The shin of a walking robot swings through 110 degrees on this pin. From the thigh's inner face as datum, the thigh supports it in 16.02 mm bores from 0 to 7.85 mm and from 48.15 to 56.15 mm. Between them the shin runs on two bushes of 16 mm bore, from 8 to 20 mm and from 36 to 48 mm. At the peak the first bush carries 14.9 kN and the second 1.3 kN, in the same direction. The pin goes in from the datum side, where 10 mm beyond the face are free in use and 65 mm while the knee is put together, and must be secured against coming out either way; on the far side a 24 mm washer can bear on the thigh. The yearly need is 40.

Nearly all the load sits on the first bush, close to the first support, which therefore takes 12.1 kN. Its centre is 10 mm from the bush's: about 122 N m, and 300 MPa in a 16 mm pin. That is a load for quenched and tempered 42CrMo4, not for plain steel.

The shank is ground to 15.97 mm, so it slides through both supports and runs in the bushes with little play. It is 56.15 mm long and ends flush with the far support.

A head of 24 mm, 3 mm thick, stops it at the datum face. The far end has an M8 thread, 16 mm deep, for a screw with the 24 mm washer, and a 0.5 mm chamfer that finds the bores. The pin is turned in collets, tapped and broached before grinding.

With a smooth round head, the pin couldn't be held while its screw is tightened, as the shank turns freely in supports and bushes. A loose screw could let the pin come out. So the head has a hexagon socket, 8 mm across flats and 5 mm deep, for a key, which has room in the 65 mm that are free while the knee is put together. The drill hole under the socket, 7 mm deep from the head's face, takes the broach's chips. It ends 4 mm inside the first support, 10 mm short of the first bush's centre, where the pin is bent most.

The part in CadQuery (millimetres):

```python
"""Knee pin."""

import math
import cadquery as cq

PITCH = {2.5: 0.45, 3: 0.5, 4: 0.7, 5: 0.8, 6: 1, 8: 1.25}
RUNNING = 0.03

SHIN_X, SHIN_T, KNEE_PLAY = 28, 38, 0.3  # the play lies between the fork and the flanges of the shin's bushes
CHEEK_X = SHIN_X + SHIN_T / 2 + 1 + KNEE_PLAY / 2
CHEEK_T = 8
KNEE_PIN = 16
PIN_THREAD = (8, 16)
PIN_SOCKET, BROACH_HOLE = (8, 5), (8.1, 7)  # for the key that holds the pin while its screw is tightened: across flats and depth; the drill hole for the broach

end = CHEEK_X + CHEEK_T
d, deep = PIN_THREAD

# The head and the shank
pin = (
    cq.Workplane("XY")
    .circle(24 / 2)
    .extrude(3)
    .faces(">Z")
    .edges()
    .chamfer(1)
    .faces("<Z")
    .workplane()
    .circle((KNEE_PIN - RUNNING) / 2)
    .extrude(end)
    .faces("<Z")
    .edges()
    .chamfer(0.5)
)

# A blind thread, with the tap drill's hole under it
pin = pin.faces("<Z").workplane().cboreHole(d - PITCH[d], d, deep, depth=deep + 2 * PITCH[d])

# The socket in the head
pin = (
    pin.faces(">Z")
    .workplane()
    .hole(*BROACH_HOLE)
    .faces(">Z")
    .workplane()
    .polygon(6, PIN_SOCKET[0] / math.cos(math.pi / 6))
    .cutBlind(-PIN_SOCKET[1])
)

result = pin
```
